We need the upper cross member for each end of a spraying robot's welded body frame. It closes the frame between two corner posts whose inner faces are 690 mm apart, and its top must lie level with 25 mm square side tubes.

Measured from its middle, it takes three M6 screws from above, at 0 and ±257.5 mm. All three hold the deck at the front. At the rear the outer two hold the feet of a mast instead. Someone pushing on the mast can lift one foot with 1.52 kN.

The deck rests on a foam gasket that is squeezed to 2 mm. Nothing inside it can be reached once the frame is welded. Outdoors, wet. 40 a year.

One piece serves both ends, so the mast's pull sets the section. Lifting with 1.52 kN at 87.5 mm from a post gives 1,520 × 87.5 × 602.5 / 690 = 116 N m. I take 25 × 25 mm square tube in S235 to match the side tubes, with a 1.5 mm wall. Even at the weakest section, through a screw hole, that is about 160 MPa against a yield of 235.

It is sawn square to 690 mm and welded between the posts. With the inside closed off, loose nuts are out, so the top wall alone gets three 9 mm holes for M6 blind rivet nuts. Their flanges stand 2 mm proud, which is just the height to which the gasket is squeezed. The lower wall stays whole. The holes are drilled in a jig after welding, so that distortion doesn't shift them against the deck.

The model, in build123d:

```python
"""Top end tube."""

from collections import namedtuple
from math import radians, tan
from build123d import *

X = Vector(1, 0, 0)
Z = Vector(0, 0, 1)
ON_BASE = (Align.CENTER, Align.CENTER, Align.MIN)
CUT = Mode.SUBTRACT
Bore = namedtuple("Bore", "at along d depth thread thread_depth sink", defaults=(None, 0, 0))  # a drilled hole, perhaps tapped or countersunk
BODY_W = 750
PANEL_T = 1.5
GASKET_GAP = 2
WALL_X = BODY_W / 2 - PANEL_T - GASKET_GAP  # outer face of the side panels; the end panels lap over them on foam
TUBE = 25
THIN_WALL = 1.5
TUBE_R = 3
FRAME_X = WALL_X - PANEL_T
SIDE_X = FRAME_X - TUBE / 2
CROSS_L = 2 * SIDE_X - TUBE
RIVET_NUT = {6: (9, 13, 13), 8: (11, 15, 15)}  # body, flange, depth of the thread under the flange
MAST_W = 540
UPRIGHT_X = MAST_W / 2 - TUBE / 2
DECK_END_XS = (-UPRIGHT_X, 0, UPRIGHT_X)


def wall_holes(xs, face, d, size=TUBE, through=False, sink=0):
    """Holes at xs along a square tube, from the face that looks toward `face`: in that wall alone, or through both."""
    return [Bore(X * x + face * (size / 2), -face, d, size + d if through else size / 3, sink=sink) for x in xs]


Tube = namedtuple("Tube", "size wall r length holes mitres", defaults=((0, 0),))
THIN = (TUBE, THIN_WALL, TUBE_R)
TOP_END_TUBE = Tube(*THIN, CROSS_L, wall_holes(DECK_END_XS, Z, RIVET_NUT[6][0]))


def half_section(*points):
    """The closed outline (radius, z) of a round piece, to be revolved about z."""
    with BuildSketch(Plane.XZ) as outline:
        Polygon(*points, align=None)
    return outline.sketch


def rod(d, start, end, mode=Mode.ADD):
    """A cylinder between two points, or between two heights on the z axis."""
    start, end = (Z * p if isinstance(p, (int, float)) else Vector(p) for p in (start, end))
    with Locations(Plane(start, z_dir=end - start)):
        Cylinder(d / 2, (end - start).length, align=ON_BASE, mode=mode)


def drill(bores):
    """Drilled holes, with their 118 degree point beyond the depth; a thread is drawn at its major diameter."""
    for b in bores:
        hole = half_section((0, 0), (b.d / 2, 0), (b.d / 2, b.depth), (0, b.depth + b.d / 2 / tan(radians(59))))
        revolve(Plane(b.at, z_dir=b.along) * hole, Axis(b.at, b.along), mode=CUT)
        if b.sink:
            revolve(Plane(b.at, z_dir=b.along) * half_section((0, 0), (b.sink / 2, 0), (0, b.sink / 2)), Axis(b.at, b.along), mode=CUT)
        if b.thread:
            rod(b.thread.d, b.at, b.at + b.along * b.thread_depth, CUT)


tube = TOP_END_TUBE

with BuildPart() as part:
    with BuildSketch(Plane.YZ):
        RectangleRounded(tube.size, tube.size, tube.r)
        RectangleRounded(tube.size - 2 * tube.wall, tube.size - 2 * tube.wall, tube.r - tube.wall, mode=CUT)
    extrude(amount=tube.length / 2 + tube.size, both=True)
    for end, mitre in zip((-1, 1), tube.mitres):
        split(bisect_by=Plane(X * (end * tube.length / 2), z_dir=Vector(1, -tan(radians(mitre)), 0) * -end))
    drill(tube.holes)

result = part.part
```
